This plate closes the front of a 37 mm gearbox and carries its output shaft. Datum: the outer face on the motor axis, x across, y up.

- Customer's face: six M3 threads on a 31 mm circle, the first on x; screws enter 4 mm. A 12 mm boss at (0, -7).
- Two bought bushes, 6 × 9 × 6 mm, at (0, -7): one ends 6.5 mm in front, the other 8.4 mm behind. Loads reach 105 N and 135 N.
- Two 2 mm gear pins at (9.23, 0.67) and (-6, 3.39), ending 4.5 mm behind; gear and spacer on them need stops 8.4 mm behind.
- Three posts, 4.1 mm across, on a 14.8 mm radius at 90°, 215° and 325°. Their tops, threaded M2, bear 3.5 mm behind.
- A tube, 37 mm outside and 35.5 mm inside, comes from the rear and ends 1 mm behind.

Gears turn from 8.5 mm back. It's closed by hand. Yearly need: 50,000.

Bosses, stops and seats at several heights call for a die casting, so I use zinc and machine only what must be true.

The plate is 5 mm thick, which covers the screws' 4 mm. One 9 mm bore runs through the outer boss and a 13 mm inner boss, so both bushes sit in line. Each boss stops 0.2 mm short, leaving the bushes proud as running faces.

Two pads reach back to 8.4 mm as stops. Their 2.03 mm pin holes open in 3.2 mm cones, because someone lowers this plate onto both pins by hand. Tapered seats 1.5 mm deep find the posts, and countersunk M2 screws leave the face flat.

The tube meets a 1 mm flange and grips a spigot milled to 35.57 mm, 0.07 mm tight, with a 1 mm long chamfer to start it. A crescent 2.5 mm deep takes metal out of the face.

The part in CadQuery (millimetres):

```python
"""Front plate."""

from math import acos, cos, degrees, radians, sin, tan
import cadquery as cq


def polar(r, angle):
    return cq.Vector(r * cos(radians(angle)), r * sin(radians(angle)))


OFFSET, BOSS_D, BOSS_OUT, MOUNT_M = 7, 12, 6.5, 3
MOUNTS = [polar(31 / 2, angle) for angle in range(0, 360, 60)]
BOX_D, BOX_L, SLEEVE_BORE = 37, 26.5, 35.5
FLANGE_T = 1
FRONT_T = 5
REAR_T = 3
DRAFT = 1
SPIGOT_D = SLEEVE_BORE + 0.07  # the sleeve is pressed on the front plate
SPIGOT_LEAD, SPIGOT_LEAD_L = 0.25, 1  # leads the sleeve on
RECESS_D, RECESS_DEPTH, RECESS_LAND = 24, 2.5, 15  # crescent in the face
POSTS = [polar(14.8, 90 + angle) for angle in (0, 125, -125)]  # they fit the front plate one way only
POST_CLEAR = 2.2
POST_SINK = 4.6
POST_SEAT_D, POST_SEAT_DEPTH = 4.3, 1.5  # each post bears on the floor of a seat in the front plate
MODULE = 0.5
PINION, FIRST_WHEEL, WHEEL = 12, 25, 36  # numbers of teeth, which set the gear pins' places
LEVEL = 3.6
END_PLAY = 0.2
PIN_SLIP = 2.03
PIN_LEAD_D = 3.2
PAD_D = 4.2
PAD_H = 0.5
FIRST_CENTRES, CENTRES = MODULE * (PINION + FIRST_WHEEL) / 2, MODULE * (PINION + WHEEL) / 2
OUTPUT = polar(OFFSET, -90)  # the output shaft's axis, on which the train's second gear turns too
SPREAD = degrees(acos((FIRST_CENTRES**2 + OFFSET**2 - CENTRES**2) / (2 * FIRST_CENTRES * OFFSET)))
FIRST_PIN, THIRD_PIN = polar(FIRST_CENTRES, -90 + SPREAD), OUTPUT + polar(CENTRES, 120)
LEVELS = [REAR_T + PAD_H + END_PLAY - BOX_L + k * LEVEL for k in range(4)]  # rear face of each wheel
INSIDE_Z = LEVELS[-1] + LEVEL  # the front plate's pads and inner bush end here
BUSH_SEAT = 9
BUSH_PROUD = 0.2
BOSS_H, INNER_BOSS_D, INNER_BOSS_Z = BOSS_OUT - BUSH_PROUD, 13, INSIDE_Z + BUSH_PROUD  # the inner boss sets the bushes well apart


def cones(places, z, r1, r2, length):
    """Cones from height z, upward or (negative length) downward."""
    cone = cq.Solid.makeCone(r1, r2, abs(length), cq.Vector(0, 0, 0), cq.Vector(0, 0, length))
    return (
        cq.Workplane("XY", origin=(0, 0, z))
        .pushPoints(places)
        .eachpoint(lambda loc: cone.moved(loc), True)
    )


def boss(place, d, z, length):
    """Round boss with draft."""
    return cones([place], z, d / 2, d / 2 - abs(length) * tan(radians(DRAFT)), length)


def crescent(depth):
    """Outline of the recess at a depth below the face."""
    lean = depth * tan(radians(5 * DRAFT))
    return (
        cq.Sketch()
        .circle(RECESS_D / 2 - lean)
        .push([OUTPUT])
        .circle(RECESS_LAND / 2 + lean, mode="s")
        .clean()
        .reset()
        .vertices("<Y")
        .fillet(1.2 - lean)
        .reset()
    )


plate = (
    cq.Workplane("XZ")
    .polyline([
        (0, 0),
        (BOX_D / 2, 0),
        (BOX_D / 2, -FLANGE_T),
        (SPIGOT_D / 2, -FLANGE_T),
        (SPIGOT_D / 2, -FRONT_T + SPIGOT_LEAD_L),
        (SPIGOT_D / 2 - SPIGOT_LEAD, -FRONT_T),
        (0, -FRONT_T),
    ])
    .close()
    .revolve(360, (0, 0), (0, 1))
)

for place, d, end in ((FIRST_PIN, PAD_D, INSIDE_Z), (THIRD_PIN, PAD_D, INSIDE_Z), (OUTPUT, INNER_BOSS_D, INNER_BOSS_Z)):
    plate = plate.union(boss(place, d, -FRONT_T, FRONT_T + end))
plate = (
    plate.edges("%CIRCLE")
    .filter(lambda e: abs(e.Center().z + FRONT_T) < 0.01 and e.radius() < INNER_BOSS_D)
    .fillet(0.4)
)

plate = plate.cut(cones([FIRST_PIN, THIRD_PIN], INSIDE_Z, PIN_LEAD_D / 2, PIN_LEAD_D / 4, PIN_LEAD_D / 4))  # leads the pin in
plate = plate.cut(cones(POSTS, -FRONT_T, POST_SEAT_D / 2 + 0.1, POST_SEAT_D / 2, POST_SEAT_DEPTH))
plate = plate.union(boss(OUTPUT, BOSS_D, 0, BOSS_H))

recess = (
    cq.Workplane("XY")
    .placeSketch(crescent(0), crescent(RECESS_DEPTH).moved(cq.Location(cq.Vector(0, 0, -RECESS_DEPTH))))
    .loft(ruled=True)
    .faces("<Z")
    .edges()
    .fillet(0.5)
)
plate = plate.cut(recess)

plate = (
    plate.copyWorkplane(cq.Workplane("XY"))
    .pushPoints(POSTS)
    .cskHole(POST_CLEAR, POST_SINK, 90)
)
for places, d in (([OUTPUT], BUSH_SEAT), ([FIRST_PIN, THIRD_PIN], PIN_SLIP), (MOUNTS, MOUNT_M)):
    plate = (
        plate.copyWorkplane(cq.Workplane("XY", origin=(0, 0, BOSS_H)))
        .pushPoints(places)
        .hole(d)
    )

result = plate
```
